A status light shows as a thin upright bar in the finger scoop of a laboratory instrument. One LED behind the panel has to light it. The datum is the middle of the bar on the panel's visible face; depths run straight back from there, square to the instrument's front.

- Panel: 2.5 mm thick, its top leaning forward 17° from the upright. Its slot is 3.2 mm wide and 24 mm high, with round ends.
- The lit face lies flush with the panel, where fingers pass over it.
- LED: 5 mm, red and green, on the datum's axis. Its tip is 9.4 mm deep, its 5.8 mm collar starts 17 mm deep, and it has no other holder.
- A finger's push must not drive the part out through the back, nor may it be fitted too far forward.
- Wiped often with 70% ethanol.
- Needed: 1,000 a year.

Ethanol decides the material. Acrylic is the usual choice for light pipes but can craze under alcohol, so I use polycarbonate, injection moulded. It has to be a milky, light-scattering grade: through clear plastic the LED would show as a spot about 5 mm across in the middle of the 24 mm bar. The ends will still be dimmer than the middle, so choose the grade on sample pieces with the LED lit.

The bar is 3.0 x 23.8 mm at its root, which leaves 0.1 to 0.2 mm all round in the slot for adhesive. Its front is cut to the panel's slope and lies flush. A cross rib 8 mm wide, too wide for the slot, meets the back of the panel. It sets the depth during bonding; the adhesive then resists a push from the front.

Behind the bar a round hub, 9 mm across and 10 mm long, holds the LED. The bore is 5.2 mm wide and 8 mm deep, so the LED's collar stops on the hub's end with the tip 0.4 mm short of the bottom. Only 2 mm of plastic then lies between the bore and the bar. The LED is bonded in, and bar and light source stay in line without a bracket. Half a degree to one degree of draft lets the piece leave the mould.

The model, in FreeCAD:

```python
"""Light pipe: x across, y up, z forward. The datum, the middle of the bar's face, lies at (0, 295, 26.5)."""

import math

import FreeCAD as App
import Part
from FreeCAD import Vector

GLUE = 0.1
BULGE = 40
BOW_ACROSS = 640
WALL = 2.5
DRAFT = 1
SCOOP_TOP, SCOOP_ANGLE = (313, 32), 17
LIGHT_Y, LIGHT_L, LIGHT_W, LIGHT_Z, LIGHT_HUB = 295, 24, 3.2, 19.5, 10


def span(size, middle=0):
    return middle - size / 2, middle + size / 2


def narrowing(height, draft):
    return height * math.tan(math.radians(draft))


def oblong(xs, ys, z, r=0, inset=0):
    (x0, x1), (y0, y1) = (xs[0] + inset, xs[1] - inset), (ys[0] + inset, ys[1] - inset)
    if not r:
        corners = [(x0, y0), (x1, y0), (x1, y1), (x0, y1), (x0, y0)]
        return Part.makePolygon([Vector(x, y, z) for x, y in corners])
    r -= inset
    up = Vector(0, 0, 1)
    return Part.Wire([
        Part.makeLine(Vector(x0 + r, y0, z), Vector(x1 - r, y0, z)),
        Part.makeCircle(r, Vector(x1 - r, y0 + r, z), up, 270, 360),
        Part.makeLine(Vector(x1, y0 + r, z), Vector(x1, y1 - r, z)),
        Part.makeCircle(r, Vector(x1 - r, y1 - r, z), up, 0, 90),
        Part.makeLine(Vector(x1 - r, y1, z), Vector(x0 + r, y1, z)),
        Part.makeCircle(r, Vector(x0 + r, y1 - r, z), up, 90, 180),
        Part.makeLine(Vector(x0, y1 - r, z), Vector(x0, y0 + r, z)),
        Part.makeCircle(r, Vector(x0 + r, y0 + r, z), up, 180, 270),
    ])


def block(xs, ys, zs, r=0, draft=0, inset=0):
    """Extrudes the oblong from z0 to z1; with draft it narrows on the way."""
    z0, z1 = zs
    bottom = oblong(xs, ys, z0, r, inset)
    top = oblong(xs, ys, z1, r, inset + narrowing(z1 - z0, draft))
    return Part.makeLoft([bottom, top], True, True)


def scoop(inset=0):
    """The bowed slope of the finger scoop."""
    bow = Part.makeCylinder(BOW_ACROSS - inset, 200, Vector(0, -100, -BOW_ACROSS), Vector(0, 1, 0))
    slope = App.Placement(Vector(0, *SCOOP_TOP), App.Rotation(Vector(1, 0, 0), SCOOP_ANGLE))
    return bow.transformed(slope.toMatrix())


def light(inset=0):
    return block(span(LIGHT_W), span(LIGHT_L, LIGHT_Y), (LIGHT_Z, BULGE),
                 LIGHT_W / 2 - 0.1, DRAFT / 2, inset)


# a cross rib that lies on the back of the scoop
shoulder = block(span(8), span(1.8, LIGHT_Y), (LIGHT_Z, BULGE), draft=DRAFT / 2)
shoulder = shoulder.common(scoop(WALL))

hub_base = Vector(0, LIGHT_Y, LIGHT_Z - LIGHT_HUB)
hub = Part.makeCone(9 / 2 - narrowing(LIGHT_HUB, DRAFT), 9 / 2, LIGHT_HUB, hub_base)
bore_depth = LIGHT_HUB - 2
bore = Part.makeCone(5.2 / 2, 5.2 / 2 - narrowing(bore_depth, DRAFT / 2), bore_depth, hub_base)

part = light(GLUE).common(scoop())
part = part.fuse(shoulder).removeSplitter()
part = part.fuse(hub).removeSplitter()
part = part.cut(bore)

result = part
Part.show(result)
```
